- Spacer between two carbon leaves where they are bolted, one behind the other, to the ankle housing of a prosthetic foot.
- It must hold the leaves 0.5 mm apart for the life of the foot, without the bolts losing tension.
- Datum: upper bolt. The second M10 bolt is 24 mm below it.
- The leaves locate themselves on the bolts.
- Housing flat that the leaves are bolted to: 29 mm wide.
- The leaves end 12.8 mm above the datum and start to curve 40.5 mm below it.
- Each bolt is drawn to 30 N m.
- Sweat and rain get in.
- Yearly need: 2,000.

Each bolt pulls about 30 / (0.2 × 0.01) = 15 kN. A plastic shim would creep under that and let the bolts go slack, so the spacer is steel, and stainless because it stays wet.

It is cut by laser from 0.5 mm sheet, the exact gap, and tumbled to take off the burr. At 48 × 29 mm it covers the housing's flat in width and nearly the whole straight part of the leaves in height. The bolts' 30 kN then spread over 1,200 mm², or 25 MPa.

The two holes are 10.5 mm. They only clear the bolts, since the leaves do the locating. The corners have a 5 mm radius.

The part in CadQuery (millimetres):

```python
"""Clamp plate, lying flat: +X is up in the foot, and the origin is midway between the bolts, 12 mm below the upper one.
BOLT_HEIGHTS count from the housing's lower end; only their difference matters here."""

import cadquery as cq

BOLT_HOLE = 10.5
BOLT_HEIGHTS = (65, 41)
LEAF_GAP = 0.5
PLATE_W, PLATE_L, PLATE_R = 29, 48, 5  # steel between the leaves, as wide as the housing's flat, so that nothing in the clamp creeps

plate = (
    cq.Workplane("XY")
    .box(PLATE_L, PLATE_W, LEAF_GAP, centered=(True, True, False))
    .edges("|Z")
    .fillet(PLATE_R)
    .faces(">Z")
    .workplane(origin=(0, 0, 0))
    .rarray(BOLT_HEIGHTS[0] - BOLT_HEIGHTS[1], 1, 2, 1)
    .hole(BOLT_HOLE)
)

result = plate
```
